Cool the power stage of a rack controller: 190 W in normal running, or 235 W from a braking resistor. About 20 m³/h of air at up to 40 °C flows along x. Datum: the middle of the power board, z from the deck.

Deck threads, M4: x -70 and 120, y ±91. Room: x -106 to 165, y ±102, z to 38. The power board lies 10 mm above the seat on M3 spacers at (28,81), (97,81), (97,-15), (97,-81), (14,-69), (-97,-81). M3 device screws: (44,-57), (-28,-45), (-47,-45), (8,57), (93,69), (36.35,63), (75.65,63), (24.5,57), (93,21). Three converters, 61 x 57.9 x 12.7, touch sink and board: (-68,-3), (-4,-3), (-59,57), M3 at 50.8 x 48.26. Resistor: M3 at (131±15,±75). An air baffle screws to the front end, M3 at y ±60, z 30. Yearly: 1,000.

Long, even fins along the air stream suit an extrusion, here 6063-T6 sawn to 262 mm. The 8 mm base is on top and 29 fins of 2 x 26 mm stand down to the deck, which closes the gaps into ducts. They give 29 x 2 x 0.026 x 0.262 = 0.40 m². The air itself warms by about 30 K at 190 W, so the sink's temperature needs a test.

The fin pitch is 6 mm, and every seat screw falls over a 4 mm gap. The M3 holes can be drilled and tapped right through without meeting a fin.

The converters are 12.7 mm thick under a board at 10 mm, so they lie in pockets 2.7 mm deep. That leaves 5.3 mm of base and thread. The pockets' 7 mm corners suit a stout cutter.

Feet of 12 x 3 mm are part of the section and take the deck screws. Two tapped holes, 9 mm deep, enter the end of the base for the baffle.

The part in build123d (millimetres):

```python
"""Heat sink."""

from build123d import *

CLEAR = {2: 2.4, 3: 3.4, 4: 4.5}
PANEL_T = 3
DECK_Z = 31.2
SPACER_H = 10
SINK_X, SINK_H, SINK_BASE, SINK_FOOT = (-106, 156), 34, 8, (12, 3)
FINS, FIN_PITCH, FIN_T = 29, 6, 2
SINK_W = (FINS - 1) * FIN_PITCH + FIN_T
SINK_HOLES = [(x, side * (SINK_W + SINK_FOOT[0]) / 2) for x in (-70, 120) for side in (-1, 1)]
SPACERS = [(28, 81), (97, 81), (97, -15), (97, -81), (14, -69), (-97, -81)]  # the first also earths the motor's DC supply on the power board
RESISTOR = (131, 0)
RESISTOR_HOLES = [(x, y) for x in (-15, 15) for y in (-75, 75)]
GBU = (22, 18.5, 3.5, -5.5), [(5.08 * k, -19, 1.6) for k in (-1.5, -0.5, 0.5, 1.5)], [(0, 0)]
TO3P = (15.5, 26.5, 5.5, -9), [(5.45 * k, -26, 1.6) for k in (-1, 0, 1)], [(0, 0)]
TO3P_DIODE = TO3P[0], TO3P[1][::2], TO3P[2]
TO220 = (10, 16, 4.5, -5), [(x, -17, 1.3) for x in (-2.54, 2.54)], [(0, 0)]
SDIP25 = ((44.4, 22, 5.5, 0),
          [(x - 20.85, -11.77, 1.2) for x in (0, 2.35, 5.95, 8.3, 10.65, 14.25, 16.6, 20.2, 22.55, 24.9, 28.5, 30.85, 34.45, 36.8, 39.15, 41.5)]
          + [(x - 20.85, 13.46, 1.6) for x in (41.45, 36.75, 32.05, 27.35, 20.85, 14.35, 9.65, 4.95, 0.25)], [(-19.65, 0), (19.65, 0)])
DEVICES = {"Rectifier": ((44, -57), GBU), "Boost switch": ((-28, -45), TO3P), "Boost diode": ((-47, -45), TO3P_DIODE),
           "Link diode": ((8, 57), TO3P_DIODE), "Brake switch": ((93, 69), TO3P), "Inverter module": ((56, 63), SDIP25),
           "Thermostat": ((24.5, 57), TO220), "Thermistor": ((93, 21), TO220)}
BRICKS, BRICK, BRICK_PITCH = [(-68, -3), (-4, -3), (-59, 57)], (61, 57.9, 12.7), (50.8, 48.26)
BRICK_HOLES = [(x * BRICK_PITCH[0] / 2, y * BRICK_PITCH[1] / 2) for x in (-1, 1) for y in (-1, 1)]
POCKETS, POCKET_R, POCKET_DEEP = [((-36, -3), (129, 62)), ((-59, 53), (65, 72))], 7, BRICK[2] - SPACER_H
BAFFLE_SCREWS, BAFFLE_TAP = [(y, DECK_Z + SINK_H - SINK_BASE / 2) for y in (-60, 60)], 9


def shifted(centre, points):
    return [(centre[0] + x, centre[1] + y, *rest) for x, y, *rest in points]


DEVICE_SCREWS = [p for place, (_, _, screws) in DEVICES.values() for p in shifted(place, screws)]
BRICK_SCREWS = [p for place in BRICKS for p in shifted(place, BRICK_HOLES)]
SINK_THREADS = SPACERS + DEVICE_SCREWS + BRICK_SCREWS + shifted(RESISTOR, RESISTOR_HOLES)


def holes(d, places, depth=PANEL_T):
    with Locations(*places):
        Hole(d / 2, depth)


def sink_section():
    with BuildSketch() as section:
        with Locations((0, SINK_H - SINK_BASE / 2)):
            Rectangle(SINK_W, SINK_BASE)
        with Locations((0, SINK_H / 2)), GridLocations(FIN_PITCH, 0, FINS, 1):
            Rectangle(FIN_T, SINK_H)
        with Locations((0, SINK_FOOT[1] / 2)), GridLocations(SINK_W + SINK_FOOT[0], 0, 2, 1):
            Rectangle(*SINK_FOOT)
        fillet(section.vertices(), 0.5)
    return section.sketch


with BuildPart() as sink:
    extrude(Plane.YZ.offset(SINK_X[0]) * sink_section(), amount=SINK_X[1] - SINK_X[0])
    with BuildSketch(Plane.XY.offset(SINK_H)):  # the bricks lie deeper, so that the board rests on them
        for centre, size in POCKETS:
            with Locations(centre):
                RectangleRounded(*size, POCKET_R)
    extrude(amount=-POCKET_DEEP, mode=Mode.SUBTRACT)
    holes(3, [(x, y, SINK_H) for x, y in SINK_THREADS], SINK_BASE + 1)
    holes(3, [Pos(SINK_X[0], y, z - DECK_Z) * Rot(Y=90) for y, z in BAFFLE_SCREWS], BAFFLE_TAP)
    holes(CLEAR[4], SINK_HOLES, SINK_FOOT[1])

result = sink.part
```
